Design the soft outer grip for an insulated cable cutter. The same grip goes on both handles, so 40,000 are needed a year. Measure x from its front end and y from the middle plane, positive toward the back of the hand.

- It covers a hard plastic sleeve 12 mm thick, reaching from y = -7.4 to 6.2 near the front and from -2.9 to 6.3 at its end, x = 122. The sleeve starts at x = 4. In front of that the grip closes straight on the steel handle, which is 7 mm thick and reaches from y = -7 to 4.8 at the grip's front end. Two 4 mm holes, at x = 58, y = 0.1 and x = 104, y = 1.7, run through the sleeve's sides to the steel, and on through the steel 2.5 mm wide. The grip must fill them.
- A stiff plate in the sleeve, 28.6 mm wide and 2.4 mm thick, stands at x = 14 from y = -7.3 to 15.3. A 12 mm wide spine on the sleeve's back forms the finished surface from x = 27 to 122.
- The hand squeezes with 350 N, often in a wet glove, and must not slip forward onto bare metal.
- The second grip faces this one. When the two are parallel their middle planes are 34.4 mm apart. They can close 1.8° further, about a pin 29.5 mm in front of the grips.
- Together with the sleeve it must insulate for 1000 V.

Soft, insulating and shaped all round means a thermoplastic elastomer, moulded over the sleeve. The grip is widest at its middle plane and has 3° of draft to both sides, so a plain two-part mould opens along y.

The hand's part is 19 to 20.6 mm wide and about 108 mm long, room for a gloved hand. In front of it the guard flares to 33 mm wide and rises about 10 mm above the back, over the sleeve's stiff plate. Two staggered ears carry the guard on toward the other grip. They reach 14.3 mm from the middle plane, so with 34.4 mm between planes the two sets are 5.8 mm apart. Closing the last 1.8° brings them about 1.4 mm nearer, and they still don't meet.

The soft layer is 1 to 1.6 mm thick at the inner face and about 4 mm at the sides, on top of the sleeve's wall. Two shallow flutes run along the inner face, and grooves 0.25 mm deep at the middle cross the back every 7 mm. These grooves lie in the sleeve's hard spine, and only their shallow ends reach this part.

The model, in CadQuery:

```python
"""Grip."""

import math

import cadquery as cq

STRIP_T = 7
SHANK = [(-15.5, -10, 6), (-9.2, -10, 1.5), (-10.9, -16.85, 2.75), (-3.7, -16.85, 2.75), (-5.4, -10.3, 1.5), (-1, -7.4, 3)]  # from the mouth, with the stop lug
TANG = [(3, -6, 6), (47, -5.8, 60), (74, -2.5, 80), (121, -1.5, 2.5), (121, 4.9, 2.5), (72, 5.9, 80), (42, 3.2, 60), (20, 4.5, 40), (0, 4.8, 0)]
KEY_AT, KEY_D = (14, -0.8), 4  # the sleeve is moulded through this hole
SUPPORTS, SUPPORT_D, SUPPORT_PIN = [(58, 0.1), (104, 1.7)], 2.5, 4  # stepped pins of the sleeve's mould hold the tang here
TANG_HOLES = [(KEY_D, [KEY_AT]), (SUPPORT_D, SUPPORTS)]
SLEEVE_X, SLEEVE_WALL, SLEEVE_T, SLEEVE_R, SLEEVE_DRAFT = 4, 1.4, 12, 3, 1
CORE_AT, CORE_T, CORE_H, CORE_W, CORE_R = (14.2, 4), 2.4, 22.6, 28.6, 10  # the plate that stiffens the guard
SPINE_X = (27, 122)  # here the sleeve rises to form the ribbed back, on which it rests in the grip's mould
NECK, GUARD, GRIP_DRAFT = (8.3, -9.2, 7, 1.2, 2.5), (16.5, -8.8, 17.6, 1.2, 12), 3
FLARE = [(0, -0.06), (1, 0), (3, 0.02), (5.5, 0.08), (8, 0.2), (9.8, 0.37), (11, 0.57), (11.7, 0.78), (12.1, 0.9), (12.7, 0.98), (13.6, 1), (14.8, 1), (15.8, 0.99)]  # x, and how far from neck to guard
GUARD_BACK = [(16.7, 0.91), (17.1, 0.74), (17.3, 0.5), (17.7, 0.22), (18.5, 0.06), (19.5, 0)]  # x, and how far from hand to guard
HAND = [(19.5, 9.5, -9, 7.5, 3.5, 6), (30, 9.5, -8.8, 7, 3.5, 6), (41, 9.7, -8.8, 6.3, 3.5, 6), (53, 10, -8.1, 7.2, 3.5, 6.5), (65, 10.3, -6.6, 8.3, 3.5, 7),
        (77, 10.3, -5.4, 8.6, 3.5, 7), (89, 10, -4.8, 8.2, 3.5, 7), (101, 9.8, -4.6, 7.8, 3.5, 6.5), (111, 9.7, -4.4, 7.8, 3.3, 6), (118.5, 9.4, -4.1, 7.6, 3, 5.5),
        (123.5, 8.3, -3.5, 6.6, 2.7, 4.5), (126.5, 6.2, -2.6, 4.9, 2, 3.5), (128, 3.2, -1.2, 1.9, 0.9, 1.2)]  # x and section
EARS, EAR_T, EAR_W, EAR_L, EAR_R = [(13.3, -7.8), (15.7, 7.8)], 2.3, 13.6, 7, 3  # x and z: the guard runs on toward the other grip in two staggered ears
GROOVE_R, GROOVE_DEPTH, GROOVE_BOW = 5, 0.25, 40
RIBS_X, FLUTES_Z, FLUTE_X = range(52, 95, 7), (-2.3, 2.3), (46, 58, 76, 94, 108)  # across the back, and along the inner face


def mirrored(corners):
    return [(x, -y, *r) for x, y, *r in corners]


def outline(corners, plane="XY"):
    """A closed outline through corners, each given by x, y and its radius."""
    bends = []
    for before, (x, y, r), after in zip(corners[-1:] + corners[:-1], corners, corners[1:] + corners[:1]):
        corner = cq.Vector(x, y)
        back = (cq.Vector(*before[:2]) - corner).normalized()
        ahead = (cq.Vector(*after[:2]) - corner).normalized()
        half = back.getAngle(ahead) / 2
        reach = r / math.tan(half)
        middle = corner + (back + ahead).normalized() * (r / math.sin(half) - r)
        bends.append((r, corner + back * reach, middle, corner + ahead * reach))
    first = bends[0][3]
    wire = cq.Workplane(plane).moveTo(first.x, first.y)
    for r, start, middle, end in bends[1:] + bends[:1]:
        wire = wire.lineTo(start.x, start.y)
        if r:
            wire = wire.threePointArc((middle.x, middle.y), (end.x, end.y))
    return wire.close()


def blank(corners, thickness, holes=()):
    """A piece of strip with through holes, each a diameter and its places."""
    plate = outline(corners).extrude(thickness)
    for d, places in holes:
        plate = plate.cut(cq.Workplane("XY").pushPoints(places).circle(d / 2).extrude(thickness))
    return plate


def section(x, half, inner, outer, inner_r, outer_r):
    """Across the grip: widest at the parting, with draft to both sides, and a crowned back."""
    near, far = (half - abs(y) * math.tan(math.radians(GRIP_DRAFT)) for y in (inner, outer))
    side = [(outer - far * math.tan(math.radians(SLEEVE_DRAFT)), far, outer_r), (0, half, 0), (inner, near, inner_r)]
    return outline([(outer, 0, 0), *side, *mirrored(side)[::-1]], cq.Plane.named("YZ", (x, 0, 0))).val()


def tang():
    """The end of a handle, as it stands in the moulds."""
    corners = SHANK + TANG + [(SHANK[0][0], TANG[-1][1], 0)]
    return blank(corners, STRIP_T, TANG_HOLES).translate((0, 0, -STRIP_T / 2))


def skin(body, x, z, side):
    """The y of the body's outer (1) or inner (-1) face."""
    chord = cq.Edge.makeLine(cq.Vector(x, -50, z), cq.Vector(x, 50, z)).intersect(body)
    return side * max(side * vertex.Y for vertex in chord.Vertices())


def ear():
    return (
        cq.Workplane("XZ")
        .rect(EAR_T, EAR_W)
        .extrude(EAR_L, taper=GRIP_DRAFT)
        .faces("<Y")
        .edges("|X")
        .fillet(EAR_R)
        .edges()
        .filter(lambda e: e.Center().y < -0.1 and abs(e.Center().x) > 0.1)
        .fillet(0.6)
    )


def hand_loft():
    return cq.Solid.makeLoft([section(*row) for row in HAND])


def grip_body():
    hand = hand_loft()
    grip = cq.Workplane(obj=hand)
    lift = GROOVE_R - GROOVE_DEPTH
    for x in RIBS_X:
        centre = cq.Vector(x, skin(hand, x, 0.1, 1) + lift - GROOVE_BOW, 0)
        grip = grip.cut(cq.Solid.makeTorus(GROOVE_BOW, GROOVE_R, centre, cq.Vector(1, 0, 0)))

    flute = cq.Workplane("XY").spline(
        [(x, skin(hand, x, 0, -1) - lift - 0.6 * (x in FLUTE_X[::4])) for x in FLUTE_X]
    )
    start = cq.Plane(flute.val().startPoint(), normal=flute.val().tangentAt(0))
    groove = cq.Workplane(start).circle(GROOVE_R).sweep(flute)
    for z in FLUTES_Z:
        grip = grip.cut(groove.translate((0, 0, z)))

    # the neck, the guard and its ears
    guard = cq.Solid.makeLoft(
        [
            section(x, *(a + f * (b - a) for a, b in zip(root, GUARD)))
            for root, rows in ((NECK, FLARE), (HAND[0][1:], GUARD_BACK))
            for x, f in rows
        ]
    )
    grip = grip.union(cq.Workplane(obj=guard))
    tab = ear()
    for x, z in EARS:
        grip = grip.union(tab.translate((x, GUARD[1] + 1.5, z)))
    return grip


def sleeve_body():
    """The sleeve without the tang's room, and with its spine too high."""
    around = outline([(0, TANG[0][1], 0), *TANG[1:]]).offset2D(SLEEVE_WALL).val()
    profile = cq.Sketch().face(around).push([(SLEEVE_X + 100, 0)]).rect(200, 100, mode="i")
    half = (
        cq.Workplane("XY")
        .placeSketch(profile)
        .extrude(SLEEVE_T / 2, taper=SLEEVE_DRAFT)
        .faces(">Z")
        .edges()
        .filter(lambda e: e.Center().x > SLEEVE_X + 1)
        .fillet(SLEEVE_R)
    )
    core = (
        cq.Workplane("XY")
        .center(*CORE_AT)
        .rect(CORE_T, CORE_H)
        .extrude(CORE_W / 2, taper=SLEEVE_DRAFT)
        .faces(">Z")
        .edges(">Y")
        .fillet(CORE_R)
    )
    spine = (
        cq.Workplane("XZ")
        .center(sum(SPINE_X) / 2, 0)
        .slot2D(SPINE_X[1] - SPINE_X[0], SLEEVE_T)
        .extrude(-12)
    )
    pins = (
        cq.Workplane("XY", origin=(0, 0, -SLEEVE_T))
        .pushPoints(SUPPORTS)
        .circle(SUPPORT_PIN / 2)
        .extrude(2 * SLEEVE_T)
    )
    return half.union(core).mirror("XY", union=True).union(spine).cut(pins)


result = grip_body().cut(sleeve_body()).cut(tang())
```
